- The wearing face of a switch contact. It makes and breaks 20 A at 690 V AC against an identical face.
- Sits on the flat head of a copper rivet, 5 mm in diameter and 0.7 mm thick.
- Rivet head and facing together may stand 1.2 mm high.
- Closing force 2.3 N per contact. The two faces meet head on, but the moving one can tilt slightly.
- The mechanism can follow up to 1 mm of wear per pair.
- Arcs in a closed plastic chamber, -25 to +40 °C outside.
- 600,000 a year.

With only 2.3 N to press the faces together, the surface has to stay conductive after arcing and resist welding. Silver-nickel does both. It is costly, so it goes only where the arc burns, and the rivet below stays copper.

The disc matches the rivet head at 5 mm and takes the 0.5 mm that the stack height leaves. Two of them make 1 mm at the centre, the same as the wear the mechanism can follow.

The face is crowned to a 15 mm radius. A flat face would touch at its edge when the moving contact tilts; a crown touches near the middle. The crown drops 0.2 mm at the rim, which leaves about 0.3 mm of silver there. That is too thin to press disc by disc from powder and sinter. Silver-nickel is ductile enough to roll, so the disc is blanked from strip and its domed face coined.

The model, in build123d:

```python
"""Contact facing."""

from build123d import *

DRAFT = 0.5
RIVET_D = 5
FACING_T = 0.5
RIVET_CROWN = 15


def drafted(z0, z1, size, at=((0, 0),), taper=DRAFT, mode=Mode.ADD):
    """Extrudes a circle (d), a rounded rectangle (l, w, r) or a sketch from z0 to z1, narrowing on its way."""
    with BuildPart() as prism:
        with BuildSketch(Plane.XY.offset(z0)):
            if isinstance(size, Sketch):
                add(size)
            elif isinstance(size, tuple):
                RectangleRounded(*size)
            else:
                Circle(size / 2)
        extrude(amount=z1 - z0)
        if taper:
            draft(prism.faces().filter_by(Plane.XY, reverse=True), Plane((0, 0, z0), z_dir=(0, 0, z1 - z0)), taper)
    with Locations(*at):
        add(prism.part, mode=mode)


with BuildPart() as facing:
    drafted(0, FACING_T, RIVET_D, taper=0)
    with Locations((0, 0, FACING_T - RIVET_CROWN)):
        Sphere(RIVET_CROWN, mode=Mode.INTERSECT)

result = facing.part
```
